- Lid under a robot arm's foot. It keeps spray and dust (IP54) from the wiring and comes off for service.
- It lies in a recess 164.4 mm across and 2.7 mm deep in the foot's underside. The foot stands flat on a bench, so nothing may project.
- Six M3 threads wait in the recess on a 155 mm circle, the first at 30°.
- A sponge strip, 2 mm wide and 1.5 mm thick, runs round at 71 to 73 mm from the centre. It has 1 mm of height when the lid is home.
- It carries no load but the strip's pressure; the cable is clamped elsewhere.
- 1,000 a year.

A flat lid with no load needs only sheet. I cut it by laser from 5052-H32, which stands the spray bare, then drill and countersink it in a jig.

At 164 mm across it has 0.2 mm of play all round. It is 2.5 mm thick, so it ends 0.2 mm above the bench and the foot still stands on its own rim. That thickness also takes a countersink for M3: 6.9 mm across and 1.75 deep, with 0.75 mm of straight hole left below. The heads stay under the surface.

The screws stand outside the sponge strip, so their holes need no seals of their own.

CAD program (FreeCAD, mm):

```python
"""Base plate."""

import math
import FreeCAD as App
import Part
from FreeCAD import Vector

PLATE_D = 164
PLATE_T = 2.5
PLATE_PCD = 155
CLEARANCE = {2: 2.4, 2.5: 2.9, 3: 3.4, 4: 4.5, 5: 5.5, 6: 6.6}
CSK_HOLE = 6.9


def circle_of(d, count, start=0):
    """Points on a bolt circle."""
    turns = [math.radians(start + 360 * k / count) for k in range(count)]
    return [(d / 2 * math.cos(t), d / 2 * math.sin(t)) for t in turns]


PLATE_HOLES = circle_of(PLATE_PCD, 6, 30)

plate = Part.makeCylinder(PLATE_D / 2, PLATE_T)

# Countersunk hole, wide end on the underside; 90 degrees, so depth = change in radius
hole_r = CLEARANCE[3] / 2
csk_r = CSK_HOLE / 2
profile = Part.makePolygon([
    Vector(0, 0, 0),
    Vector(csk_r, 0, 0),
    Vector(hole_r, 0, csk_r - hole_r),
    Vector(hole_r, 0, PLATE_T),
    Vector(0, 0, PLATE_T),
    Vector(0, 0, 0),
])
hole = Part.Face(profile).revolve(Vector(0, 0, 0), Vector(0, 0, 1), 360)

for x, y in PLATE_HOLES:
    plate = plate.cut(hole.translated(Vector(x, y, 0)))

result = plate
Part.show(result)
```
